Design the rail that hangs a tilting table top on its trolley; there is one on each side. Distances run from the top's net edge, depths from the frame's panel-side face.

It fits between two cross members, whose facing sides are at 58 and 1,188 mm. The panel is taped to the panel-side face, so the rail must be flush there. Its inner face is 545 mm from the table's centre line.

Two 8 mm bolts cross it, both 22 mm deep. The one at 496 mm is the main pivot, and the top turns about 90 degrees on it. The one at 872 mm anchors a folding brace.

The worst load is a player leaning on the net edge with 300 N, half of it on each rail. The table stands in the rain all year. We make 40,000 rails a year.

This rail is a cantilever from the main pivot to the net edge: 150 N x 496 mm = 74 N m. I choose S235 tube, 30 mm deep, 15 mm wide, with a 1.2 mm wall, sawn to 1,130 mm and welded between the cross members.

The weakest section is at the pivot, where the bolt hole cuts both side walls 7 mm below mid-depth. The stress there is about 130 MPa against a yield of 235 MPa, even if nothing else in the frame helps.

Both holes are drilled through both walls in one jig, 438 and 814 mm from the net end, so the pivot and the brace anchor keep their distance. They are 8.3 mm: powder coat takes about 0.16 mm of that and still leaves the bolt free to turn.

The model, in FreeCAD:

```python
"""Pivot rail. z = 0 is its net end, 58 mm from the top's net edge; y = 0 is mid-depth, with the panel toward +y."""

import FreeCAD as App
import Part
from FreeCAD import Vector

WALL = 1.2
TUBE_R = 2.5
APRON_AT = 28
RAIL_W = 15
RAIL_H = 30
NET_RAIL_W = 30
LEG_RAIL_AT = 1188
RAILS_AT = APRON_AT + NET_RAIL_W
PIVOT_AT, ANCHOR_AT, PIVOT_DEPTH = 496, 872, 22
BOLT_HOLE = 8.3

length = LEG_RAIL_AT - RAILS_AT
holes = [(RAIL_H / 2 - PIVOT_DEPTH, at - RAILS_AT) for at in (PIVOT_AT, ANCHOR_AT)]


def rounded_bar(width, height, radius):
    bar = Part.makeBox(width, height, length, Vector(-width / 2, -height / 2, 0))
    uprights = [e for e in bar.Edges if abs(e.tangentAt(e.FirstParameter).z) > 0.99]
    return bar.makeFillet(radius, uprights)


outer = rounded_bar(RAIL_W, RAIL_H, TUBE_R)
inner = rounded_bar(RAIL_W - 2 * WALL, RAIL_H - 2 * WALL, TUBE_R - WALL)
tube = outer.cut(inner)

bolts = [
    Part.makeCylinder(BOLT_HOLE / 2, 2 * RAIL_W, Vector(-RAIL_W, y, z), Vector(1, 0, 0))
    for y, z in holes
]

result = tube.cut(bolts)
Part.show(result)
```
